A machine frame is welded from 40 mm square steel tube with a 2 mm wall. This part gives the frame solid places to screw to.

- Nine sit on top of the rails and carry a 12 mm deck, held by one countersunk M8 x 20 screw each. The rail has a 9 mm hole under each screw.
- Four stand on end on a rail's face and carry a 4 mm panel, held by one M8 x 12 screw each. There the screw's axis is 25 mm from the rail's face.
- One part must serve both places.
- Screws are tightened to 20 N m and undone for service.
- The deck with its equipment weighs about 100 kg, the panel with its gear about 20 kg.
- On the rails, nothing may stand out past the tube's 40 mm width.
- Dry workshop; 156 a year.

The tightening torque decides this part, not the weight it carries. 20 N m on an M8 screw pulls with about 20 / (0.2 x 0.008) = 12.5 kN. The tube's 2 mm wall holds fewer than two threads and would strip. In 8 mm of steel the thread has about 150 mm² in shear, so it sees 83 MPa, below the 135 MPa or so at which S235 yields in shear.

Eight millimetres also suits both screws: 20 less the 12 mm deck, and 12 less the 4 mm panel, each fill the thread exactly.

I saw the pad from S235 flat bar, which welds to the frame without trouble. At 28 wide it leaves 6 mm of tube on either side, rounded corner included, for the weld. At 50 long, with the hole in the middle, it puts the screw 25 mm from the rail when it stands on end. The hole goes right through. It is both drilled, at 6.8 mm, and tapped only once the pad is on the frame, so that the threads line up with the deck's holes; a tap would just follow a hole drilled before welding.

The part in CadQuery (millimetres):

```python
"""Deck pad."""

import cadquery as cq

DECK_PAD = (28, 50, 8)
DECK_SCREW_D = 8

pad = cq.Workplane("XY").box(*DECK_PAD).faces(">Z").workplane().hole(DECK_SCREW_D)

result = pad
```
